One half of a pod's outer skin. It is the half that comes off for service in the desert, while the other stays on.

Datum: the pod's centre; x toward this half, y along the pod, z up.
- It covers four frames, 117 mm square, from y = -215 to 215, and closes the pod to 120 mm square.
- M3 screws go into the frames at x = 12, in roof and floor, at y = ±95 and ±210.
- At the seams its edges press on foam tape, 3 mm wide from x = 0, to be squeezed by a third. The seam strip covers the edge out to x = 7.
- A sensor hood sits on the side wall, with M3 screws at y = -168 and -132, z = 40. The sensor's plug passes at y = -150, z = 32. The hood lets in air; round the plug, a foam gasket of 20 x 16 mm is squeezed between the sensor and the outside of the wall.
- It stiffens the frames, on which sprung rods press with up to 45 N each.
- Hard sun, dust and fog; a radio works inside the pod.
- Five a year.

A radio inside rules out metal, and the sun calls for a plastic that weathers well: white ASA. As 1.5 mm sheet it brings 117 mm frames out to the 120 mm asked for.

The half is a plain channel, so it is routed flat with all its holes and then bent hot along two lines. A laser would melt the edges of ASA and give off hydrogen cyanide. Five a year need no mould. The corners have a 6 mm outer radius. In one length of 430 mm there is no joint between the frames.

Both long edges stop at x = 2, which squeezes the 3 mm tape to 2 mm. The eight screw holes, 3.4 mm wide, lie 10 mm in from these edges, clear of the seam strip. Screwed to all four frames in roof and floor, the channel also keeps them square.

In the side wall are two 3.4 mm holes for the hood and one of 10 mm for the sensor's plug. The hood shades that hole but is open to the air. The sensor's foam gasket, which bears on at least 3 mm of wall all round the hole, keeps dust and fog out of the pod.

The part in build123d (millimetres):

```python
"""Right skin."""

from build123d import *

POD_W = 120
POD_CORNER = 6
SKIN_T, SKIN_HALF, SEAM = 1.5, 215, 4
CRADLE_T = 10
CRADLE_Y = 95
SKIN_SCREW_X = 12
M3_CLEAR = 3.4
CAMERA_AT = (-POD_W / 2, -158, 22)
HOOD_SPIGOT_D = 50
VENT_AT = (POD_W / 2, -150, 37)
VENT_POSTS = (18, 3)
AIR_Z = -5
AIR_HOLE = 10  # in the skin, for the sensor's socket and its plug
RADOME_AT = (-33, -147, POD_W / 2)
RADOME_SCREWS = 39
LEAD_HOLE = 8
UV_AT = (-40, 150, POD_W / 2)
UV_BARREL_D = 20
POD_IN = POD_W / 2 - SKIN_T
END_FRAME_Y = SKIN_HALF - CRADLE_T / 2
SKIN_SCREW_Y = (-END_FRAME_Y, -CRADLE_Y, CRADLE_Y, END_FRAME_Y)
SKIN_SCREWS = [(SKIN_SCREW_X, y) for y in SKIN_SCREW_Y]
RADOME_HOLES = [(0, s * RADOME_SCREWS / 2) for s in (-1, 1)]
VENT_SCREWS = [(s * VENT_POSTS[0], VENT_POSTS[1]) for s in (-1, 1)]
ROOF_HOLES = {-1: [(*RADOME_AT[:2], LEAD_HOLE), *[(RADOME_AT[0], RADOME_AT[1] + y, M3_CLEAR) for _, y in RADOME_HOLES], (*UV_AT[:2], UV_BARREL_D + 0.4)], 1: []}
WALL_HOLES = {-1: [(*CAMERA_AT[1:], HOOD_SPIGOT_D + 0.4)],
              1: [(VENT_AT[1], VENT_AT[2] + AIR_Z, AIR_HOLE), *[(VENT_AT[1] + y, VENT_AT[2] + z, M3_CLEAR) for y, z in VENT_SCREWS]]}
side = 1

with BuildPart() as part:
    with BuildSketch(Plane.XZ):
        RectangleRounded(POD_W, POD_W, POD_CORNER)
        RectangleRounded(2 * POD_IN, 2 * POD_IN, POD_CORNER - SKIN_T, mode=Mode.SUBTRACT)
        with Locations((side * (POD_W + SEAM) / 2, 0)):
            Rectangle(POD_W, 2 * POD_W, mode=Mode.INTERSECT)
    extrude(amount=SKIN_HALF, both=True)
    with Locations(*[(side * x, y, 0) for x, y in SKIN_SCREWS]):
        Cylinder(M3_CLEAR / 2, 2 * POD_W, mode=Mode.SUBTRACT)
    for x, y, d in ROOF_HOLES[side]:
        with Locations((x, y, POD_IN)):
            Cylinder(d / 2, 3 * SKIN_T, mode=Mode.SUBTRACT)
    with BuildSketch(Plane.YZ.offset(side * POD_IN)):
        for y, z, d in WALL_HOLES[side]:
            with Locations((y, z)):
                Circle(d / 2)
    extrude(amount=side * SKIN_T, mode=Mode.SUBTRACT)

result = part.part
```
